- Carries goods through the round airlock of a vacuum glove box: level boxes up to 170 mm wide, 200 high and 370 long.
- It lies loose in a horizontal steel bore of 360 mm diameter. The closed doors stand 435 mm apart.
- An open door hangs down to 90 mm above the bore's axis, and the load has to pass below it.
- A pump port and a valve port open in the bottom of the bore and must stay clear.
- The user slides it 190 mm out of either end by hand. It must not tip there under an even load, and it lifts out for large round items.
- Pumped to 0.1 mbar, then filled with argon or nitrogen. Spilt powder and solvent are wiped up with ethanol, at 10 to 40 °C.
- 150 a year.

A flat floor is needed in a round bore, low enough for a 200 mm box to pass the open door. I make a pan of 1.5 mm 304, laser-cut and bent, which stands ethanol and needs no tooling.

It is 420 x 200 mm outside and 197 x 417 inside, so a 170 x 370 box goes in with room for fingers at the ends. At this width the pan rests on the bore with its floor 149.5 mm below the axis, which leaves 239 mm under the door. A wider pan would ride higher. Its underside clears the bottom of the bore by 29 mm, so the ports stay open, and 7.5 mm at each end lets the gas past.

Four lips, 15 mm high, keep the box from sliding off and stiffen the part that hangs out. The long bends, 3 mm in outside radius, run on the bore instead of a cut edge. The corners are drawn unwelded, with 0.4 mm between the lips and a notch 3 mm square at the foot of each corner. A spill can run out there and down the bore into the pump and valve ports, where a cloth does not reach, so the tray as drawn does not keep them clear. All four corners must be TIG-welded shut with filler, and ground flush outside so that the tray still slides on the bore. Slid out 190 mm, the tray's middle is still 27 mm inside the door seat, so it does not tip.

The part in build123d (millimetres):

```python
"""Airlock tray: x runs along the bore, z up from the tray's underside, which lies 151 mm below the bore's axis."""

from build123d import *

TRAY_L, TRAY_W, TRAY_H, TRAY_T, TRAY_R, CORNER_GAP = 420, 200, 15, 1.5, 1.5, 0.4  # slides on the bore and lifts out
TRAY_BEND = TRAY_R + TRAY_T
UP = (Align.CENTER, Align.CENTER, Align.MIN)
CUT = Mode.SUBTRACT


def tray_lip(half, ear):
    """One side of the tray, bent up at y = 0; its flat part runs on by an ear to close the corner."""
    with BuildPart() as lip:
        with BuildSketch(Plane.YZ):
            with Locations((0, TRAY_BEND)):
                Circle(TRAY_BEND)
                Circle(TRAY_R, mode=CUT)
                Rectangle(TRAY_H, TRAY_H, align=(Align.MIN, Align.MAX), mode=Mode.INTERSECT)
        extrude(amount=half, both=True)
        with Locations((0, TRAY_R + TRAY_T / 2, TRAY_BEND)):
            Box(2 * (half + ear), TRAY_T, TRAY_H - TRAY_BEND, align=UP)
    return lip.part


TRAY_FLAT, TRAY_EARS = (TRAY_L / 2 - TRAY_BEND, TRAY_W / 2 - TRAY_BEND), (TRAY_BEND, TRAY_R - CORNER_GAP)

(x, y), (long_ear, short_ear) = TRAY_FLAT, TRAY_EARS
with BuildPart() as tray:
    Box(2 * x, 2 * y, TRAY_T, align=UP)
    for turn in (0, 180):
        add(Rot(0, 0, turn) * Pos(0, y) * tray_lip(x, long_ear))
        add(Rot(0, 0, turn + 90) * Pos(0, x) * tray_lip(y, short_ear))

result = tray.part
```
